- Last housing of a robot's wrist. It swings about J5 and carries the turning tool flange on J6.
- Datum: the point where the two axes cross at right angles.
- Along J6, forward: a 60 × 90 × 13 bearing with its back at 67 mm, held by a square plate with four M5 on 80 mm, at 78 mm. Behind it turns a bevel wheel 82 mm across, its rim 19 to 27 mm from J5 and its teeth on the side towards J5. At the rear, a 56 × 72 × 8 shaft seal ends at 38 mm.
- Along J5, to one side: a bearing ring of 55 mm bore, from 55 to 70 mm out, with eight M5 on 65 mm, which also clamp J5's gear wheel to the ring's far face, its pilot 2.5 mm deep in the ring's bore; a face seal of 75 mm bore next to it, towards J6; a 42 mm shaft bearing from 54 to 70 mm; and a bevel pinion 38 mm across.
- The fixed cheek's face is 53 mm from J6.
- Load 200 N; 44 N m in work, 130 N m at J5's peak.
- Filled with grease; 300 a year.

Every gram here loads J1 to J5, so the housing is aluminium. Its rooms cross at right angles inside a closed body, which suits a cored sand casting in A356.

The body is about 100 mm square with cut corners. That leaves 5 mm of metal round the 90 mm bearing, 8 mm round the 84 mm gear room and 3 mm of air to the cheek. The plate's screws sit in the corners, where the square has metal to spare.

A hub on one side does two jobs. Its outside, 54.99 mm, centres the J5 bearing, and its bore holds the shaft bearing, so both share one axis. The wall between them is 6.5 mm. The hub ends 3 mm short of the bearing ring's far face, so the screws clamp the ring and not the hub. A 75.1 mm shoulder at its root carries the face seal.

Bearing and seal seats are milled after casting. Two threaded ports on different sides let grease in and old grease out. The inlet opens 45 mm forward of J5, in front of the bevel wheel's rim, and the outlet 10 mm forward of J5, behind the rim, so that the grease has to pass the wheel. With both in front, new grease could run round the wheel's hub to the outlet and leave the old on the teeth.

The part in CadQuery (millimetres):

```python
"""J6 housing."""

import math
import cadquery as cq

DRAFT = 1.5  # degrees on cast walls
STOCK, LEAD_IN = 3, 0.5  # castings' machining stock; the chamfer of every fit
SNUG = 0.01
ZERO_MARK = (3, 1.5)  # dimples that face each other at an axis's zero; they find the motor's turn, and its encoder the rest
CLAMP_GAP = 0.15
M5, M5_CORE, M5_RUNOUT = 5, 4.2, 4  # a blind thread has its core drilled four pitches deeper
GREASE_THREAD = (10, 1)  # DIN 906 plugs close the grease inlet and outlet
J5_BEARING = (55, 120, 15)
J5_BEARING_Y = -55
J5_INNER_PCD = 65
J5_HOLES = 8
J5_SEAL = (75, 94, 4.5)
J5_PILOT = 2.5
J5_MARKS_Y = (-61, -34)
J6_PORTS_X = (-45, -10)  # grease inlet and outlet: in front of the bevel wheel's rim and behind it
J6_HOUSING, J6_HOUSING_X, J6_CORNER, J6_BOSS_D = 100, (-78, 38), 8, 81
J6_BEARING = (60, 90, 13)
CROSS_BEARING = (20, 42, 16)
J6_REAR_SEAL = (56, 72, 8)
J6_ROOM_D = 84
J6_ROOM_END = 0
SEAL_PLATE_SCREWS = 80
BEVEL_PINION = (38, -33, -43)

J5_SHOULDER = J5_BEARING_Y - J5_BEARING[2]
J6_BEARING_BACK, J6_FRONT = J6_HOUSING_X[0] - 2 + J6_BEARING[2], J6_HOUSING_X[0] + CLAMP_GAP
J6_REAR = J6_HOUSING_X[1]
HUB_END = J5_SHOULDER + J5_PILOT + 0.5

# The casting's outside. It parts at y = 0.
half = J6_HOUSING / 2
side = half + 0.5
side_end = side - half * math.tan(math.radians(1))
length = J6_REAR + STOCK - J6_FRONT
octagon = (
    cq.Workplane("YZ", origin=(J6_FRONT, 0, 0))
    .rect(J6_HOUSING + 4, J6_HOUSING + 4)
    .extrude(length)
    .edges("|X")
    .chamfer(J6_CORNER + 4)
)
body = (
    cq.Workplane("YZ", origin=(J6_FRONT, 0, 0))
    .polyline([(0, side), (-half, side_end), (-half, -side_end), (0, -side), (half, -side_end), (half, side_end)])
    .close()
    .extrude(length)
    .intersect(octagon)
)

# The boss, with the seat of the J5 seal and the hub
boss_start, boss_end = 8 - half, J5_BEARING_Y + J5_SEAL[2]
boss_r = J6_BOSS_D / 2
boss_end_r = boss_r - (boss_start - boss_end) * math.tan(math.radians(DRAFT))
seal_r = (J5_SEAL[0] + 0.1) / 2
hub_r = (J5_BEARING[0] - SNUG) / 2
boss = (
    cq.Workplane("XY")
    .polyline([
        (0, boss_start),
        (boss_r, boss_start),
        (boss_end_r, boss_end),
        (seal_r, boss_end),
        (seal_r, J5_BEARING_Y + LEAD_IN),
        (seal_r - LEAD_IN, J5_BEARING_Y),
        (hub_r, J5_BEARING_Y),
        (hub_r, HUB_END + LEAD_IN),
        (hub_r - LEAD_IN, HUB_END),
        (0, HUB_END),
    ])
    .close()
    .revolve(360, (0, 0, 0), (0, 1, 0))
)

# rear
rear = (
    cq.Workplane("YZ", origin=(J6_REAR, 0, 0))
    .rect(J6_HOUSING + 4, J6_HOUSING + 4)
    .extrude(STOCK + 4)
)

# Seat of the J6 bearing, room of the bevel wheel and seat of the rear seal
bearing_r, room_r, seal_seat_r = J6_BEARING[1] / 2, J6_ROOM_D / 2, J6_REAR_SEAL[1] / 2
cored_r = seal_seat_r - STOCK
room = (
    cq.Workplane("XY")
    .polyline([
        (J6_FRONT, 0),
        (J6_FRONT, bearing_r + LEAD_IN),
        (J6_FRONT + LEAD_IN, bearing_r),
        (J6_BEARING_BACK, bearing_r),
        (J6_BEARING_BACK, room_r),
        (J6_ROOM_END, room_r),
        (J6_ROOM_END, cored_r),
        (J6_REAR - J6_REAR_SEAL[2], cored_r),
        (J6_REAR - J6_REAR_SEAL[2], seal_seat_r),
        (J6_REAR - LEAD_IN, seal_seat_r),
        (J6_REAR, seal_seat_r + LEAD_IN),
        (J6_REAR, 0),
    ])
    .close()
    .revolve(360, (0, 0, 0), (1, 0, 0))
)

# Seat of the cross shaft's bearing and way of the bevel pinion
cross_r, pinion_r = CROSS_BEARING[1] / 2, (BEVEL_PINION[0] + 1.5) / 2
cross_back = J5_SHOULDER + CROSS_BEARING[2]
cross_bore = (
    cq.Workplane("XY")
    .polyline([
        (0, HUB_END),
        (cross_r + LEAD_IN, HUB_END),
        (cross_r, HUB_END + LEAD_IN),
        (cross_r, cross_back),
        (pinion_r, cross_back),
        (pinion_r, cross_back + 30),
        (0, cross_back + 30),
    ])
    .close()
    .revolve(360, (0, 0, 0), (0, 1, 0))
)

housing = body.union(boss).cut(rear).cut(room).cut(cross_bore)

# plate screws
housing = (
    housing.copyWorkplane(cq.Workplane("ZY", origin=(J6_FRONT, 0, 0)))
    .rarray(SEAL_PLATE_SCREWS, SEAL_PLATE_SCREWS, 2, 2)
    .cboreHole(M5_CORE, M5, 12, 12 + M5_RUNOUT)
)

# hub screws
housing = (
    housing.copyWorkplane(cq.Workplane("XZ", origin=(0, J5_BEARING_Y, 0)))
    .polarArray(J5_INNER_PCD / 2, 22.5, 360, J5_HOLES)
    .cboreHole(M5_CORE, M5, 9, 9 + M5_RUNOUT)
)

# grease inlet and outlet
port_depth = (J6_HOUSING - J6_ROOM_D) / 2 + 1
housing = (
    housing.copyWorkplane(cq.Workplane("ZX", origin=(0, half, 0)))
    .pushPoints([(0, J6_PORTS_X[0])])
    .hole(GREASE_THREAD[0], port_depth)
)
housing = (
    housing.copyWorkplane(cq.Workplane("XY", origin=(0, 0, side)))
    .pushPoints([(J6_PORTS_X[1], 0)])
    .hole(GREASE_THREAD[0], port_depth)
)

# zero mark
result = (
    housing.copyWorkplane(cq.Workplane("XY", origin=(0, 0, half)))
    .pushPoints([(0, J5_MARKS_Y[1])])
    .hole(*ZERO_MARK)
)
```
